- Keeps a sliding rack in mesh with its pinion, and in line, in the carrier drive of a plate washer.
- Datum: pinion axis, and the upright frame face from which the pinion's shaft projects.
- Rack: acetal, 8 mm wide, 12 mm high, teeth down, module 1. Its middle runs 8 mm from the frame face and its back 20 mm above the axis.
- Frame: two plain M3 holes 25 mm above the axis, 4 mm before and behind it.
- Room: housing wall 15 mm from the frame face; pinion teeth up to 10 mm above the axis; the driver on the rack stops 10 mm behind the axis; a light barrier starts 26 mm ahead.
- The rack pulls with 29 N, so 20 degree teeth lift it with 29 x tan 20° = 10.6 N.
- Runs dry and is not serviced.
- Needed: 1,000 a year.

The teeth push the rack up with 10.6 N, so the guide sits directly over the pinion, where that force arises. It is a small acetal block, milled with one open slot that straddles the rack. Acetal needs no grease here: 10.6 N on 8 x 16 mm is only 0.08 MPa.

The slot is 8.3 mm wide, which leaves 0.15 mm on each side. Its roof stands 0.3 mm above the rack's back. The rack can therefore rise 0.3 mm at most, while the teeth engage by 2 mm.

The block is 16 mm long, so its rear face stays 2 mm clear of the driver. It is 14.5 mm deep, just inside the housing wall. The cheeks reach 6 mm down beside the rack and end 4 mm above the pinion's teeth. Above the slot, 8.7 mm of solid material takes two M3 threads, 9 mm deep, for screws through the frame.

The part in CadQuery (millimetres):

```python
"""Rack guide. It straddles the rack over the pinion, and keeps it in line and in mesh.

The pinion's axis runs along X at y = 216, z = 62; the frame's face is at x = 105. Z points up, Y ahead.
"""

import cadquery as cq

THICK = 2
WEB_X = 103
MODULE = 1
TEETH = 18
PINION_Y = 216
PINION_Z = 62
RACK_X = WEB_X + 10
RACK_W = 8
RACK_H = 12
RACK_Z = PINION_Z + MODULE * TEETH / 2
GUIDE_X, GUIDE_L, GUIDE_Z, GUIDE_SLOT = (WEB_X + THICK, 119.5), 16, (76, 91), (RACK_W + 0.3, RACK_Z - MODULE + RACK_H + 0.3)
GUIDE_HOLES = [(PINION_Y + y, 87) for y in (-4, 4)]

guide = cq.Workplane("XY", origin=(GUIDE_X[0], PINION_Y, GUIDE_Z[0])).box(
    GUIDE_X[1] - GUIDE_X[0], GUIDE_L, GUIDE_Z[1] - GUIDE_Z[0], centered=(False, True, False)
)

slot = (
    cq.Workplane("XY", origin=(RACK_X, PINION_Y, GUIDE_Z[0]))
    .rect(GUIDE_SLOT[0], GUIDE_L)
    .extrude(GUIDE_SLOT[1] - GUIDE_Z[0])
)

holes = (
    cq.Workplane("YZ", origin=(GUIDE_X[0], 0, 0))
    .pushPoints(GUIDE_HOLES)
    .circle(3 / 2)
    .extrude(9)
)

result = guide.cut(slot).cut(holes)
```
